- Joins the grip of a telephone-style hand shower to its downward-facing bell and carries the water.
- Datum: the centre of the grip-end face; the grip's axis is horizontal.
- Grip end: an M12 x 1 water tube screws in 8 mm and is sealed for good. A soft washer, 23 mm across, presses on the face.
- Bell end: centred 46.8 mm forward and 43 mm down, facing down. The bell's top is 18 mm across. Its spigot is 9 mm long: a 10 mm groove with a 1.5 mm O-ring for the first 2.5 mm, then M12 x 1.
- Flow 9 L/min, up to 75 °C.
- Hung up, the neck rests in a cradle's fork. The fork's 9 mm round bar passes under the bend 22.8 mm forward of the datum, its centre line 13.5 mm below the grip's axis at the lowest point. Its seat is curved to a 9 mm radius inside.
- Held in wet hands, polished look.
- 2,000 a year.

A curved neck with a flare at each end cannot be turned, and bent tube would need two collars brazed on. Investment casting in CC754S brass gives the whole form, and then only the two ports are machined.

The neck is 15 mm across with a 9 mm passage, so the wall is 3 mm and 9 L/min flows at about 2.4 m/s. The bend has a 31.5 mm radius, which sets its underside on the cradle's bar. That leaves 15.3 mm straight at the grip and 11.5 mm at the bell, room for ports 12 mm deep to be bored almost wholly in straight metal.

The ends flare to 24 mm, covering the grip's washer, and to 18 mm, matching the bell. They also thicken the wall round the threads, which is thinnest, 1.5 mm, near the inner end of the bell's port. That port has a 12.5 mm seat for the O-ring. The grip's port is plain, as its thread is sealed with compound. The outside is chromed.

The model, in FreeCAD:

```python
"""Neck. The origin lies on the grip's axis, 38.2 mm behind the grip-end face; -X is forward, to the bell, and +Z is up."""

import math

import FreeCAD as App
import Part
from FreeCAD import Vector

FINE = 1
RING_LEAD = 0.4
SMALL_PORT_D = 12
PORT_TAP = 10.5
PORT_DEPTH = 12
RING_W = 2.5
RING_SEAT = 0.5
PAD_SET = 1.2
GRIP_X = 5
GRIP_L = 84
NECK_X = GRIP_X - GRIP_L / 2 - PAD_SET
FERRULE_D = 24
FERRULE_RIM = 1.5
NECK_BORE = 9
NECK_D, NECK_R, NECK_FOOT_D, NECK_CURVE, BELL_X, BELL_Z = 15, 31.5, 18, 26, -85, -43
NECK_ENDS = [
    (Vector(NECK_X, 0, 0), Vector(1, 0, 0), FERRULE_D, 15),
    (Vector(BELL_X, 0, BELL_Z), Vector(0, 0, -1), NECK_FOOT_D, 10),
]


def facing(section, origin, way):
    """Turn a half section about the Z axis and set it into the face at origin that looks along way."""
    turned = Part.Face(section).revolve(Vector(0, 0, 0), Vector(0, 0, 1), 360)
    turned.Placement = App.Placement(origin, App.Rotation(Vector(0, 0, 1), way))
    return turned


def half_section(points):
    """A closed outline in the XZ plane."""
    corners = [Vector(x, 0, z) for x, z in points]
    return Part.makePolygon(corners + corners[:1])


def tapped(d, thread, hole, depth):
    """A thread down from z = 0, in a hole with a flat floor."""
    return half_section(
        [(0, 0), (d / 2, 0), (d / 2, -thread), (hole / 2, -thread), (hole / 2, -depth), (0, -depth)]
    )


def socket(d):
    """The female half of a port, down from z = 0: O-ring seat and fine thread."""
    seat_r = (d + RING_SEAT) / 2
    hole_r = (d - FINE) / 2
    return half_section([
        (0, 0),
        (seat_r + RING_LEAD, 0),
        (seat_r, -RING_LEAD),
        (seat_r, -RING_W),
        (d / 2, -RING_W),
        (d / 2, -PORT_TAP),
        (hole_r, -PORT_TAP),
        (hole_r, -PORT_DEPTH),
        (0, -PORT_DEPTH),
    ])


def neck_form(d):
    """A round bar along the neck's bend, from the grip down to the bell."""
    bend_x = BELL_X + NECK_R
    grip_leg = Part.makeCylinder(d / 2, NECK_X - bend_x, Vector(bend_x, 0, 0), Vector(1, 0, 0))
    disc = Part.Face(Part.Wire(Part.makeCircle(d / 2, Vector(bend_x, 0, 0), Vector(-1, 0, 0))))
    bend = disc.revolve(Vector(bend_x, 0, -NECK_R), Vector(0, -1, 0), 90)
    bell_leg = Part.makeCylinder(d / 2, -NECK_R - BELL_Z, Vector(BELL_X, 0, BELL_Z))
    return grip_leg.multiFuse([bend, bell_leg]).removeSplitter()


def flare(d, length):
    """Half section of a ferrule: a straight rim, then a hollow curve down to the neck."""
    rim = Vector(d / 2, 0, -FERRULE_RIM)
    foot = Vector(NECK_D / 2, 0, -length)
    chord = foot - rim
    sag = NECK_CURVE - math.sqrt(NECK_CURVE**2 - (chord.Length / 2) ** 2)
    middle = (rim + foot) * 0.5 + Vector(chord.z, 0, -chord.x) * (sag / chord.Length)
    top, edge, floor = Vector(0, 0, 0), Vector(d / 2, 0, 0), Vector(0, 0, -length)
    return Part.Wire([
        Part.makeLine(top, edge),
        Part.makeLine(edge, rim),
        Part.Arc(rim, middle, foot).toShape(),
        Part.makeLine(foot, floor),
        Part.makeLine(floor, top),
    ])


def neck_outside():
    outside = neck_form(NECK_D)
    for origin, way, d, length in NECK_ENDS:
        outside = outside.fuse(facing(flare(d, length), origin, way))
    return outside.removeSplitter()


grip_end, bell_end = NECK_ENDS
neck = (
    neck_outside()
    .cut(neck_form(NECK_BORE))
    .cut(facing(tapped(SMALL_PORT_D, PORT_TAP, SMALL_PORT_D - FINE, PORT_DEPTH), *grip_end[:2]))
    .cut(facing(socket(SMALL_PORT_D), *bell_end[:2]))
    .removeSplitter()
)

result = neck
Part.show(result)
```
